The shin of a prosthetic leg is a short pylon between a foot adapter and a knee unit. Heights are from its lower end.

- Both ends are gripped all round by clamps made for 34 ±0.05 mm: the lower 38.5 mm and the upper 33 mm.
- End stops stand 80 mm apart. Other wearers need other lengths.
- A strain gauge foil, 14 mm high, is glued to the inside from 37 to 51 mm. It measures the ankle moment, and its leads leave upward through the pylon.
- Loads at worst: 145 N m bending, 1,226 N along the axis, 30 N m twist, repeated at every step.
- It is part of a leg that should be light.
- 3,000 a year.

The clamps fix the outside and the stops fix the length, which leaves wall and material. I take drawn 7075-T6 tube of 34 x 2 mm, sawn to 80 mm. Its outside must be ordered to ±0.05 mm, since common drawn tube can be 0.1 mm out and may then not enter the clamps. Another wearer then needs only another saw cut.

The section modulus is π(34⁴ - 30⁴) / (32 x 34) = 1,520 mm³, so 145 N m give 95 MPa. That is about a fifth of the alloy's yield, which leaves room for fatigue and for the clamps' squeeze. At the bore, where the gauges sit, it is 95 x 30 / 34 = 84 MPa, a strain of about 0.12 per cent and a clear signal for them.

The 30 mm bore lets the foil be glued inside, where the clamps do not touch it, and leaves a free way up for the leads. The clamps overlap the foil's ends by 1.5 and 4 mm, so their effect on the signal is to be tested. There are no holes or slots, so nothing weakens the wall between the clamps.

The model, in FreeCAD:

```python
"""Tube."""

import FreeCAD as App
import Part
from FreeCAD import Vector

KNEE_Z = 390
TUBE_STOP = -214
Z = Vector(0, 0, 1)
SPRING_TOP = 76
RECEIVER_ROOF = 20
TUBE_D = 34
TUBE_WALL = 2
ADAPTER_STOP = RECEIVER_ROOF


def rod(start, along, d, length):
    return Part.makeCylinder(d / 2, length, start, along)


length = KNEE_Z + TUBE_STOP - SPRING_TOP - ADAPTER_STOP
tube = rod(Vector(0, 0, 0), Z, TUBE_D, length)
tube = tube.cut(rod(Vector(0, 0, 0), Z, TUBE_D - 2 * TUBE_WALL, length))

result = tube
Part.show(result)
```
